- Closes the front top of a pipe-cutting carriage over its gear case and keeps slag out. 500 a year.
- Datum: machine centre; x along travel, y across, z up from the wheels' tread line.
- Body rim: flat at z = 122, front end at x = −115, sides at y = ±72.5.
- Threads in the rim: M4 at x = −109 and −59.5, y = ±66.5, for pan-head screws 8 mm across and 3.1 high.
- The next cover begins at x = −52.3. Its plate top is at z = 132 and its round hump has radius 39.5 about z = 121.5; the outside should run on.
- Gear case below: radius 35 about y = 0, z = 121, reaching forward to x = −66; screw heads within radius 32.5 reach x = −70.
- Hit by sparks and knocks; touched by hands. No drive load.

The cover must follow a flat plate and a round hump, so I sand cast it in A356. At 500 a year a pattern is enough tooling. The underside, long sides and seam edge are milled, because they decide how it sits and lines up; 0.4 mm stays open at the seam.

Inside, the vault has radius 36.5 about the gear case's axis. That leaves 1.5 mm all round, and this stretch is milled because a raw casting could not be trusted to keep so small a gap. The crown is 3.5 mm thick and the flat skin 4 mm. The hollow's front end slopes 4° for draft.

A 13 mm rim along each side carries the four 4.5 mm screw holes. Their 8.6 mm counterbores are 3.2 deep, so the heads lie below the surface. The front upper edge is rounded 2 mm, and milled outer edges have 0.4 mm chamfers. Each flank of the hump also has a shallow rounded boss.

CAD program (build123d, mm):

```python
"""Front cover."""

from collections import namedtuple
from functools import cache
from math import radians, sqrt, tan
from build123d import *

Bore = namedtuple("Bore", "at along d depth tap thread pitch ream sink", defaults=(0, 0, 0, False, 0))
UP = (0, 0, 1)
DOWN = (0, 0, -1)
REAR = (1, 0, 0)
SIDES = (-1, 1)
ON_BASE = (Align.CENTER, Align.CENTER, Align.MIN)
POINT = 0.3  # height of a 118 degree drill point, in diameters
DRAFT, CAST_R = 1.2, 2.2  # of sand-cast walls, in degrees, and of their inside corners
EDGE_BREAK = 0.4


def tand(angle):
    return tan(radians(angle))


def seat(at, along, across=None):
    """The place of a piece whose own z points along."""
    return Plane(origin=at, z_dir=along, x_dir=across).location


def half_section(outside, inside=()):
    """Half the section of a round piece, from rows of (diameter, z) or (diameter, z, radius of the arc that ends there)."""
    rows = [*outside, *reversed(inside or [(0, outside[0][1]), (0, outside[-1][1])])]
    points = [Vector(row[0] / 2, 0, row[1]) for row in rows]
    edges = []
    for a, b, row in zip(points, points[1:] + points[:1], rows[1:] + rows[:1]):
        if len(row) > 2:
            rise = row[2] - sqrt(row[2] ** 2 - (b - a).length ** 2 / 4)
            edges.append(Edge.make_three_point_arc(a, (a + b) / 2 + Vector(b.Z - a.Z, 0, a.X - b.X).normalized() * rise, b))
        elif (b - a).length > 1e-6:
            edges.append(Edge.make_line(a, b))
    return Face(Wire(edges))


def drill(bores):
    """Drills, reams, taps and countersinks the piece that is being built. Each hole is open from 0.5 before its start."""
    tools = []
    for b in bores:
        rows = [(b.sink, -0.5), (b.sink, 0), (b.d, (b.sink - b.d) / 2)] if b.sink else [(b.tap or b.d, -0.5)]
        rows += [(b.tap, b.thread), (b.d, b.thread)] if b.tap else []
        rows += [(b.d, b.depth), (0, b.depth + POINT * b.d)]
        tools.append(seat(b.at, b.along) * Solid.revolve(half_section(rows), 360, Axis.Z))
    if tools:
        add(tools, mode=Mode.SUBTRACT)


def block(x0, x1, y0, y1, z0, z1, mode=Mode.ADD):
    with Locations(((x0 + x1) / 2, (y0 + y1) / 2, (z0 + z1) / 2)):
        Box(abs(x1 - x0), abs(y1 - y0), abs(z1 - z0), mode=mode)


def barrel(at, along, d, length, mode=Mode.ADD):
    with Locations(seat(at, along)):
        Cylinder(d / 2, length, align=ON_BASE, mode=mode)


BODY_L, BODY_W, RIM_Z, TOP_Z = 230, 145, 122, 132
COVER_SCREW_X = (-109, -59.5, -45.5, 29.5, 43.5, 109)
COVER_SCREW_Y = 66.5
SEAM_X, SEAM_GAP = (-52.5, 36.5), 0.4
COVER_SKIN, COVER_RIM, COVER_END_RIM, SCREW_SINK, SCREW_SINK_D = 4, 13, 7, 3.2, 8.6  # skin and rims round the hollow, then depth and diameter of the counterbores in the top
HUMP_R, HUMP_Z, HUMP_WALL, HUMP_END, HUMP_END_SLOPE, HUMP_EDGE_R = 39.5, 121.5, 3.5, 58.5, 4, 2
VAULT_R = 36.5
BLISTER_X, BLISTER_R, BLISTER_Y = -84, 17, 44.5
MANIFOLD_AT = (93.5, -54.5)
MOTOR_Z = 121
COVER_SCREWS = [(x, s * COVER_SCREW_Y) for x in COVER_SCREW_X for s in SIDES]
COVER_SPANS = {"front": (-BODY_L / 2, SEAM_X[0] - SEAM_GAP / 2), "motor": (SEAM_X[0] + SEAM_GAP / 2, SEAM_X[1] - SEAM_GAP / 2), "rear": (SEAM_X[1] + SEAM_GAP / 2, BODY_L / 2)}
COVER_HOLES = {name: [Bore((x, y, RIM_Z), UP, 4.5, TOP_Z - RIM_Z + 1) for x, y in COVER_SCREWS if span[0] < x < span[1]] for name, span in COVER_SPANS.items()}


def hump(radius, height, start, end):
    """The motor's vault as a whole drum along x, with low cones for ends."""
    slope = radius * tand(HUMP_END_SLOPE)
    rows = [(0, start), (2 * radius, start + slope), (2 * radius, end - slope), (0, end)]
    return seat((0, 0, height), REAR, DOWN) * Solid.revolve(half_section(rows), 360, Axis.Z)


@cache
def cover_room():
    """The hollow under all three covers."""
    with BuildPart() as room:
        with BuildSketch(Plane.XY.offset(RIM_Z - 3)):
            RectangleRounded(BODY_L - 2 * COVER_END_RIM, BODY_W - 2 * COVER_RIM, 5)
            with Locations(MANIFOLD_AT):
                Circle(9, mode=Mode.SUBTRACT)
        extrude(amount=TOP_Z - COVER_SKIN - RIM_Z + 3, taper=2)
        vault = hump(VAULT_R, MOTOR_Z, -BODY_L / 2 + COVER_SKIN, HUMP_END - HUMP_WALL)
        add(vault.fillet(HUMP_EDGE_R, vault.edges().filter_by(GeomType.CIRCLE)))
    return room.part


def cover_outside(x0, x1, stock=0):
    """One length of the top plate and its hump; stock is what the mill takes off the underside and the edges."""
    with BuildPart() as outside:
        block(-2 * BODY_L, BODY_L, -BODY_W, BODY_W, RIM_Z - 3, TOP_Z)
        add(hump(HUMP_R, HUMP_Z, -BODY_L, HUMP_END))
        fillet(outside.faces().filter_by(Plane.XY).sort_by(Axis.Z)[-1].inner_wires()[0].edges(), CAST_R)
        fillet([e for e in outside.edges() if e.center().Z > TOP_Z and e.center().X > 0 and (e.center().Z > HUMP_Z + 0.8 * HUMP_R or e.length < 3 * CAST_R)], HUMP_EDGE_R)
        for s in SIDES:
            with Locations(seat((BLISTER_X, 0, HUMP_Z), (0, s, 0))):
                add(Solid.revolve(half_section([(2 * BLISTER_R, 0), (2 * BLISTER_R, BLISTER_Y), (0, BLISTER_Y + 1.5)]), 360, Axis.Z))
        with BuildSketch(Plane.XY.offset(RIM_Z - stock)):
            with Locations(((x0 + x1) / 2, 0)):
                Rectangle(x1 - x0 + 3 * stock, BODY_W + 2 * stock)
        extrude(amount=HUMP_R + 5, taper=DRAFT if stock else 0, mode=Mode.INTERSECT)
    return outside.part


name = "front"
holes = ()
rounded = True

with BuildPart() as piece:
    add(cover_outside(*COVER_SPANS[name]))
    if rounded:
        fillet(piece.faces().sort_by(Axis.X)[0].edges().filter_by(lambda e: e.center().Z > TOP_Z - 1), HUMP_EDGE_R)
    ends, sides = (piece.faces().sort_by(axis) for axis in (Axis.X, Axis.Y))
    milled = [sides[0], sides[-1], ends[-1], piece.faces().sort_by(Axis.Z)[0]] + [ends[0]] * (not rounded)
    chamfer(Compound(milled).edges(), EDGE_BREAK)
    add(cover_room(), mode=Mode.SUBTRACT)
    drill([*COVER_HOLES[name], *holes])
    for hole in COVER_HOLES[name]:
        barrel((*hole.at[:2], TOP_Z), DOWN, SCREW_SINK_D, SCREW_SINK, Mode.SUBTRACT)

result = piece.part
```
